When a lifter lands, its rod sinks and a cross pin in the rod's hollow head has to be turned by 22.5°, anticlockwise seen from above; this part does the turning. The head's bore is 40.3 mm wide and ends 44 mm above its underside, the datum. The pin, 5 mm thick and 36 mm long, sits in a 25.6 mm plunger that moves up into this part. It starts in one of eight notches spaced at 45°, and must finish midway between two of them. An M6 set screw through the head's wall, 39.5 mm above the datum and in line with one of those notches, holds this part. With the rod right down, the pin's centre is 34 mm above the datum, and the landing must not jam it. Expect 50,000 landings a year and a build of 40.

The sleeve stands against the end of the bore, so landing forces press it home. It is 40 mm outside, 26 mm inside and 15.8 mm high over the tips of its teeth, which are milled from a 16.2 mm blank. The bore gives the plunger 0.2 mm a side.

Eight notches face down, set half a pitch from the pin's starting places. Each has a 40° ramp that pushes the pin round and a steep flank that stops it. Their round roots, of 3.2 mm radius, reach 37 mm above the datum. The pin's top gets to 36.5 mm, so 0.5 mm stays free and no landing shock goes through it.

One set screw is enough, as it only keeps the sleeve from turning or dropping. Its dimple lies midway between two notches, in full metal. The sleeve is turned and milled from 16MnCr5, case hardened to 58 HRC against the rubbing pin, and ground.

The part in build123d (millimetres):

```python
"""Upper sleeve. Built teeth up and fitted teeth down: z = 0 is the face against the end of the bore, 44 above the datum, and z counts down from there."""

from math import cos, radians, sin, tan
from build123d import *

DRILL_POINT = 0.3  # a drill's point, over its diameter
HEAD_BORE_H = 44
SLEEVE_D, SLEEVE_BORE, NOTCHES, NOTCH_R, RAMP = 40, 26, 8, 3.2, 40
TOOTH_H = 6
UPPER_NOTCH_Z = 33.8
UPPER_DIMPLE_Z = 39.5
DIMPLE_D = 6.2
DIMPLE_H = 1.6
NOTCH_PITCH = 360 / NOTCHES
UPPER_SLEEVE_H = HEAD_BORE_H - UPPER_NOTCH_Z + TOOTH_H
HANGING = (Align.CENTER, Align.CENTER, Align.MAX)


def ring(outside, inside):
    with BuildSketch() as section:
        Circle(outside / 2)
        Circle(inside / 2, mode=Mode.SUBTRACT)
    return section.sketch


def polar(radius, angles):
    return [(radius * cos(radians(a)), radius * sin(radians(a))) for a in angles]


def radial(angle, radius, z):
    """A place on a round piece, with its z pointing outward."""
    return Rot(0, 0, angle) * Pos(radius, 0, z) * Rot(0, 90, 0)


def radial_holes(angles, diameter, radius, z, depth):
    with Locations(*[radial(a, radius, z) for a in angles]):
        Cylinder(diameter / 2, depth, align=HANGING, mode=Mode.SUBTRACT)


UPPER_DIMPLES = (0,)


def notch(angle, z, hand):
    """One tooth gap seen from the axis: a round seat at the height z, a steep flank and a ramp."""
    ramp, rise = radians(RAMP), TOOTH_H + 1
    foot = (-hand * NOTCH_R * sin(ramp), -NOTCH_R * cos(ramp))
    top = (foot[0] - hand * (rise - foot[1]) / tan(ramp), rise)
    with BuildSketch(Pos(0, 0, z) * Rot(0, 0, angle) * Location(Plane.YZ)) as gap:
        with BuildLine():
            Polyline((hand * NOTCH_R, 0), (hand * NOTCH_R, rise), top, foot)
            ThreePointArc(foot, (0, -NOTCH_R), (hand * NOTCH_R, 0))
        make_face()
    return gap.sketch


def dimples(angles, z):
    """Drilled seats for the tips of the set screws."""
    radial_holes(angles, DIMPLE_D, SLEEVE_D / 2, z, DIMPLE_H)
    with Locations(*[radial(a, SLEEVE_D / 2 - DIMPLE_H, z) for a in angles]):
        Cone(0, DIMPLE_D / 2, DRILL_POINT * DIMPLE_D, align=HANGING, mode=Mode.SUBTRACT)


with BuildPart() as sleeve:
    extrude(ring(SLEEVE_D, SLEEVE_BORE), UPPER_SLEEVE_H)
    for k in range(NOTCHES):
        angle = (k + 0.5) * NOTCH_PITCH
        extrude(notch(angle, UPPER_SLEEVE_H - TOOTH_H, -1), SLEEVE_D, dir=(*polar(1, [angle])[0], 0), mode=Mode.SUBTRACT)
    dimples(UPPER_DIMPLES, HEAD_BORE_H - UPPER_DIMPLE_Z)

result = sleeve.part
```
